A drum motor for conveyors has a cage rotor: an iron core with aluminium conductors cast through it. This request is for the iron core, 10,000 a year.

- Stator: 36 mm bore, 70 mm long, twelve slots, two poles, 50 Hz. The air gap should be 0.3 mm.
- Shaft: 15.025 mm, to be gripped without a key. It passes on 0.29 N·m running and 0.65 N·m at start.
- Conductors: cast in place under pressure and joined at each end by a ring covering radii 9.5 to 17.3 mm. No aluminium may reach the air gap.
- The outside is finished after casting.
- It should start from any position and run without marked torque ripple at 2,800 rpm.
- The stator is stamped from 0.5 mm electrical sheet.

The sheets are stamped from the discs left over from the stator's bore, so the rotor needs no extra strip. They are 0.5 mm M400-50A, interlocked to 70 mm, and ground to 35.4 mm outside for the 0.3 mm gap. The 15 mm bore is 0.025 mm smaller than the shaft and is shrunk on hot.

Seventeen slots share no common factor with the stator's twelve, so the teeth never all line up and hold the rotor. The slots also twist by 21° from end to end, about one slot pitch (360° / 17), which evens out the torque.

Each slot is drop-shaped, 3.6 mm wide near the outside and 2.4 mm at its foot. This leaves nearly parallel teeth about 2 mm wide. The slots are closed by a 0.8 mm bridge, which keeps the molten aluminium out of the air gap. Stamping wants at least one and a half sheets there, 0.75 mm.

The part in CadQuery (millimetres):

```python
"""Rotor stack."""

import cadquery as cq

STATOR_BORE = 36
STACK_L = 70
AIR_GAP = 0.3
BARS = 17
BAR_D = 3.6
BAR_R = 15.1
BAR_FOOT_D = 2.4
BAR_FOOT_R = 12.3
SKEW = 21
ROTOR_SHAFT_D = 15


def skewed_bars():
    """Drop-shaped, between parallel teeth."""
    lean = (BAR_D - BAR_FOOT_D) / 2 / (BAR_R - BAR_FOOT_R)
    head, foot = (
        [(r - d / 2 * lean, side * d / 2 * (1 - lean ** 2) ** 0.5) for side in (1, -1)]
        for r, d in ((BAR_R, BAR_D), (BAR_FOOT_R, BAR_FOOT_D))
    )
    bar = (
        cq.Workplane("XY", origin=(0, 0, -STACK_L / 2))
        .moveTo(*head[0])
        .threePointArc((BAR_R + BAR_D / 2, 0), head[1])
        .lineTo(*foot[1])
        .threePointArc((BAR_FOOT_R - BAR_FOOT_D / 2, 0), foot[0])
        .close()
        .twistExtrude(STACK_L, SKEW)
    )
    return [bar.rotate((0, 0, 0), (0, 0, 1), 360 * k / BARS) for k in range(BARS)]


stock = 0.0

stack = (
    cq.Workplane("XY", origin=(0, 0, -STACK_L / 2))
    .circle(STATOR_BORE / 2 - AIR_GAP + stock)
    .circle(ROTOR_SHAFT_D / 2 - stock)
    .extrude(STACK_L)
)
for bar in skewed_bars():
    stack = stack.cut(bar)

result = stack
```
